The base holds a 1.7 t six-axis handling robot to a workshop floor and carries the reducer that swivels it. Heights are from the floor, plan positions from the swivel axis, in mm.

- Reducer: flange 440 across, seated at 150; body 375 across, hanging down to 116; twelve M12 on 410.
- Turning table above: underside at 242 from radius 256 to 290, and at 240 outside that. A dog under it sweeps radius 288 to 388, down to 215. Scale must be kept out of the gap.
- Stop block: stands at 190, 372 behind the axis, on two M16 36 apart; takes 51 kN sideways.
- Connector panel: 420 × 160, centred at 100, 470 behind, six M6. Its cables run inside to the axis.
- A 12 mm grease pipe leaves on the right at 136.
- Overturning moment in an emergency stop: 24 kN m.
- M20 floor anchors on uneven concrete; M20 eyes for slings.
- 1,500 a year.

The base is a hollow box with a deck inside, thick feet and a cable room. One sand casting gives all of that, and grey iron is cheap, stiff and damps well where weight does no harm.

Walls are 16 mm, but the back one, which takes the panel's screws, is 20. The deck under the reducer is 30, so its M12 screws get full threads. Four feet spread the load, 580 apart at their narrowest. There 24 kN m makes 24 / 0.58 = 41 kN on two feet, or about 10 kN for each of their four anchors; over a corner, one foot's two anchors take about 14 each. Underneath, only four round soles are milled; the rest stays 5 mm off the floor, so a low hump between the feet can't lift it.

A collar of radius 285 rises to 234. It leaves 8 mm under the table and 3 mm inside the dog, and keeps falling scale off the reducer. But it ends 6 mm below the table's rim, so by itself it would let blown scale fly straight in. A felt ring, 12 wide and 12 high, must close the slot. It can't sit on the collar, because the turret's eleven M16 holes come out through the table's underside at radius 275, and their edges would shred it. So the table's designer is asked to fill the lowest 5 mm of those holes with sealant, bond the ring under the table from radius 270 to 282, and then oil it. It runs on the collar's top, pressed to 8. That face is milled, because a rough cast one would soon wear the felt away. The box's top is thickened to 34 mm under the stop block. On a rough face a block that takes 51 kN can rock and work its two screws loose, so the casting has 3 mm of stock there, and a flat of 140 × 70 is milled at 190. Anchors and eyes get spot faces, and the panel closes a 376 × 116 window.

The model, in build123d:

```python
"""Base."""

import math
from collections import namedtuple
from build123d import *

X, Y, Z = Vector(1, 0, 0), Vector(0, 1, 0), Vector(0, 0, 1)  # the robot faces -y; +x is its left
STOCK = 3  # machining allowance on castings
LEAD_IN = 1  # chamfer of seats and spigots
DRILL_POINT = 140
PITCH = {4: 0.7, 5: 0.8, 6: 1, 8: 1.25, 10: 1.5, 12: 1.75, 16: 2, 20: 2.5}
Reducer = namedtuple("Reducer", "length body flange seat rim case_circle case_bolt case_count carrier out_circle out_bolt out_count sun hollow ratio")
SWIVEL_REDUCER = Reducer(120, 375, 440, 61, 25, 410, 12, 12, 330, 270, 16, 9, 150, 110, 35.61)
BASE_RADIUS, BASE_HEIGHT, BASE_WALL = 300, 190, 16
COLLAR_RADIUS, COLLAR_TOP = 285, 234  # a felt ring under the table runs on the collar's top
DECK_Z, DECK_THICKNESS = 150, 30  # seat of the J1 reducer
BOX_HALF, BOX_BACK = 250, 470  # cable box behind the base
FOOT_RADIUS, FOOT_HEIGHT = 70, 45
FEET = [(side * x, y) for x, y in ((290, -290), (320, 350)) for side in (-1, 1)]
ANCHORS = [Vector(x, y, FOOT_HEIGHT) + Vector(-y, x).normalized() * side * 34 for x, y in FEET for side in (-1, 1)]  # for M20
SIDE_STRIP_Y = 268
SPOT_FACE = 2
FOOT_SEAT = FOOT_HEIGHT - SPOT_FACE
EYE_BOLTS = [(side * x, y, FOOT_SEAT) for x, y in ((248, -248), (305, 255)) for side in (-1, 1)]  # four slings enclose the folded arm's centre of gravity
J1_DRAIN, DRAIN_PIPE = Vector(-SWIVEL_REDUCER.body / 2, 0, 136), (12, 125)  # J1's grease leaves at the foot of its reducer; diameter and length of the pipe
STOP_BLOCK_Y = 372
PANEL = (420, 160)
PANEL_Z = 100
TABLE_SEAT = DECK_Z + SWIVEL_REDUCER.seat + SWIVEL_REDUCER.rim


def facing(at, way):
    """The plane through a point whose normal is way."""
    return Plane(at, x_dir=Y if abs(Vector(way).X) > 0.99 else X - Vector(way) * Vector(way).X, z_dir=way)


def polar(radius, angle):
    return radius * math.cos(math.radians(angle)), radius * math.sin(math.radians(angle))


def shifted(points, by):
    return [Vector(p) + by for p in points]


def outline(points):
    """A face through (u, v) or (u, v, corner radius)."""
    area = sum(a[0] * b[1] - a[1] * b[0] for a, b in zip(points, [*points[1:], points[0]]))
    with BuildSketch() as sketch:
        Polygon(*[p[:2] for p in (points if area > 0 else points[::-1])], align=None)
        for u, v, radius in [p for p in points if len(p) == 3]:
            fillet(sketch.vertices().sort_by_distance((u, v, 0))[0], radius)
    return sketch.face()


def oblong(u0, u1, v0, v1, radius=0):
    return [(u, v, radius) if radius else (u, v) for u, v in ((u0, v0), (u1, v0), (u1, v1), (u0, v1))]


def slab(axis, start, end, points, edge=0):
    """An outline, drawn in (y, z), (x, z) or (x, y), extruded along "x", "y" or "z"; edge rounds its two rims."""
    low, high = sorted((start, end))
    plane = {"x": Plane.YZ.offset(low), "y": Plane.XZ.offset(-high), "z": Plane.XY.offset(low)}[axis]
    face = plane * outline(points)
    with BuildPart() as part:
        extrude(face, high - low, dir=plane.z_dir)
        if edge:
            rims = part.edges().group_by(Axis(plane.origin, plane.z_dir))
            fillet(rims[0] + rims[-1], edge)
    return part.part


def turned(profile, at=(0, 0, 0), way=Z):
    """An outline in (radius, length) revolved about an axis."""
    face = Plane.XZ * outline(profile)
    with BuildPart() as part:
        revolve(face, Axis.Z)
    return part.part if (at, way) == ((0, 0, 0), Z) else facing(at, way) * part.part


def drum(at, way, radius, start, end, edge=0):
    """A cylinder from start to end along way, measured from at; edge rounds its far rim."""
    return turned([(0, start), (radius, start), (radius, end, edge) if edge else (radius, end), (0, end)], at, way)


def blend(shape, radius, mode=Mode.ADD):
    """Joins a shape to the part that is being built, or takes it away, with a fillet along the seam."""
    add(shape, mode=mode)
    fillet(edges(Select.NEW), radius)


Cut = namedtuple("Cut", "kind name way at d depth other lead", defaults=(0, False))


def drill(name, way, at, d, depth, lead=False):
    return Cut("drill", name, Vector(way), [Vector(p) for p in at], d, depth, lead=lead)


def tap(name, way, at, d, depth, pitch=None):
    return Cut("tap", name, Vector(way), [Vector(p) for p in at], d, depth, pitch or PITCH[d])


def seat(name, way, floors, d, height, cored=0, lead=False):
    """A bore, counterbore or spot face, from its floor up; cored is the hole that is there before."""
    return Cut("seat", name, Vector(way), [Vector(p) for p in floors], d, height, cored, lead)


def flat(name, way, floors, width, length, height=STOCK):
    return Cut("flat", name, Vector(way), [Vector(p) for p in floors], width, height, length)


def cutter(cut):
    """The metal that one cut takes away, about the origin."""
    r, h, lead = cut.d / 2, cut.depth, LEAD_IN
    point = lambda radius: radius / math.tan(math.radians(DRILL_POINT / 2))
    if cut.kind == "drill":
        return turned([(0, 0), *([(r + lead, 0), (r, -lead)] if cut.lead else [(r, 0)]), (r, -h), (0, -h - point(r))])
    if cut.kind == "tap":
        core, deep = r - cut.other / 2, h + 2 * cut.other
        return turned([(0, 0), (r, 0), (r, -h), (core, -h), (core, -deep), (0, -deep - point(core))])
    if cut.kind in ("seat", "back face", "back spot"):
        return turned([(0, 0), (r, 0), *([(r, h - lead), (r + lead, h)] if cut.lead else [(r, h)]), (0, h)])
    if cut.kind == "spigot":
        return turned([(r, 0), (cut.other / 2, 0), (cut.other / 2, h), *([(r - lead, h), (r, h - lead)] if cut.lead else [(r, h)])])
    return slab("z", 0, h, oblong(-r, r, -cut.other / 2, cut.other / 2, 10))


def machine(cuts):
    """Cuts the holes, seats and faces of a list into the part that is being built."""
    tools = [facing(p, cut.way) * tool for cut in cuts for tool in [cutter(cut)] for p in cut.at]
    if tools:
        add(tools, mode=Mode.SUBTRACT)


def case_screws(reducer, place, z):
    return [(place * Pos(*polar(reducer.case_circle / 2, 360 * (k + 0.5) / reducer.case_count), z)).position for k in range(reducer.case_count)]


J1_PLACE = facing((0, 0, TABLE_SEAT), -Z).location
PANEL_SCREWS = [(x, side * (PANEL[1] / 2 - 10)) for x in (10 - PANEL[0] / 2, 20, PANEL[0] / 2 - 10) for side in (-1, 1)]
STOP_SCREWS = [(side * 18, STOP_BLOCK_Y, BASE_HEIGHT) for side in (-1, 1)]
BASE_CUTS = [
    seat("foot soles", -Z, [(*foot, 0) for foot in FEET], 2 * FOOT_RADIUS, STOCK),
    seat("felt track", Z, [(0, 0, COLLAR_TOP)], 2 * COLLAR_RADIUS + 4, STOCK, 2 * (COLLAR_RADIUS - BASE_WALL)),
    seat("reducer seat", Z, [(0, 0, DECK_Z)], SWIVEL_REDUCER.flange + 20, STOCK, SWIVEL_REDUCER.body - 2 * STOCK),
    seat("reducer pilot", Z, [(0, 0, DECK_Z - DECK_THICKNESS - 1)], SWIVEL_REDUCER.body, DECK_THICKNESS + 1, SWIVEL_REDUCER.body - 2 * STOCK, lead=True),
    seat("washer seats", Z, shifted(ANCHORS, Z * -SPOT_FACE), 40, SPOT_FACE, lead=True),
    seat("eye seats", Z, EYE_BOLTS, 42, SPOT_FACE, lead=True),
    drill("anchor holes", Z, shifted(ANCHORS, Z * -SPOT_FACE), 24, FOOT_HEIGHT + 1, lead=True),
    drill("drain pipe", -X, [(-BASE_RADIUS, 0, J1_DRAIN.Z)], DRAIN_PIPE[0] + 2, BASE_RADIUS + J1_DRAIN.X + 1),
    tap("reducer screws", Z, case_screws(SWIVEL_REDUCER, J1_PLACE, TABLE_SEAT - DECK_Z), 12, DECK_THICKNESS + 5),
    tap("lifting eyes", Z, EYE_BOLTS, 20, FOOT_HEIGHT + 6),
    flat("stop block seat", Z, [(0, STOP_BLOCK_Y, BASE_HEIGHT)], 140, 70),
    tap("stop block", Z, STOP_SCREWS, 16, 40),
    *[tap("conduit threads", X * side, [(side * (BOX_HALF + 10), SIDE_STRIP_Y, z) for z in (100, 150)], 8, 14) for side in (-1, 1)],
    tap("socket plate", Y, [(x, BOX_BACK, PANEL_Z + z) for x, z in PANEL_SCREWS], 6, 12)]


def base_casting():
    inner, sole = BASE_RADIUS - BASE_WALL, 5
    with BuildPart() as base:
        with BuildSketch(Plane.XY.offset(sole)) as plan:
            Circle(BASE_RADIUS)
            Rectangle(2 * BOX_HALF, BOX_BACK, align=(Align.CENTER, Align.MIN))
            fillet(plan.vertices().filter_by_position(Axis.Y, 100, 200), 200)
            fillet(plan.vertices().group_by(Axis.Y)[-1], 24)
        extrude(amount=BASE_HEIGHT - sole)
        fillet(base.edges().group_by(Axis.Z)[-1], 8)
        blend(drum((0, 0, 0), Z, COLLAR_RADIUS, BASE_HEIGHT - 10, COLLAR_TOP + STOCK, 6), 5)
        for side in (-1, 1):
            blend(slab("x", side * (BOX_HALF - 5), side * (BOX_HALF + 10), oblong(SIDE_STRIP_Y - 16, SIDE_STRIP_Y + 16, 82, 166, 8)), 4)
        blend(slab("y", -BASE_RADIUS - 26, -BASE_RADIUS + 14, oblong(-40, 40, 110, BASE_HEIGHT - 8, 10), 4), 5)  # pad for the zero mark
        for x, y in FEET:
            reach = math.hypot(x, y) + FOOT_RADIUS
            toe = slab("z", sole, FOOT_HEIGHT, [(200, -170), (reach, -64, 55), (reach, 64, 55), (200, 170)])
            blend(Rot(0, 0, math.degrees(math.atan2(y, x))) * toe.fillet(6, toe.edges().group_by(Axis.Z)[-1]), 12)
            add(drum((x, y, 0), Z, FOOT_RADIUS - 12, -STOCK, sole))
        # hollow below and above the reducer's deck
        add(turned([(0, 0), (inner, 0), (inner, DECK_Z - DECK_THICKNESS + 4, 10), (240, DECK_Z - DECK_THICKNESS + 4, 10), (225, DECK_Z - DECK_THICKNESS, 10), (SWIVEL_REDUCER.body / 2 - STOCK, DECK_Z - DECK_THICKNESS),
                    (SWIVEL_REDUCER.body / 2 - STOCK, DECK_Z + STOCK), (226, DECK_Z + STOCK), (226, DECK_Z - 2), (COLLAR_RADIUS - BASE_WALL, DECK_Z - 2, 10),
                    (COLLAR_RADIUS - BASE_WALL, COLLAR_TOP + STOCK), (0, COLLAR_TOP + STOCK)]), mode=Mode.SUBTRACT)
        tunnel = slab("y", 150, BOX_BACK - BASE_WALL - 4, [(BASE_WALL - BOX_HALF, 0), (BOX_HALF - BASE_WALL, 0), (BOX_HALF - BASE_WALL, BASE_HEIGHT - BASE_WALL, 8), (BASE_WALL - BOX_HALF, BASE_HEIGHT - BASE_WALL, 8)])
        add(tunnel - drum((0, 0, 0), Z, BASE_RADIUS - 8, DECK_Z - DECK_THICKNESS, BASE_HEIGHT), mode=Mode.SUBTRACT)
        add(slab("y", BOX_BACK - 30, BOX_BACK, oblong(22 - PANEL[0] / 2, PANEL[0] / 2 - 22, PANEL_Z - 58, PANEL_Z + 58, 12)), mode=Mode.SUBTRACT)
        add(slab("z", BASE_HEIGHT - 34, BASE_HEIGHT - 2, oblong(-55, 55, STOP_BLOCK_Y - 28, STOP_BLOCK_Y + 28, 20)))
        add(slab("z", BASE_HEIGHT - 2, BASE_HEIGHT + STOCK, oblong(-68, 68, STOP_BLOCK_Y - 33, STOP_BLOCK_Y + 33, 10)))  # stock for the stop block's seat
    return base.part


with BuildPart() as base:
    add(base_casting())
    machine(BASE_CUTS)

result = base.part
```
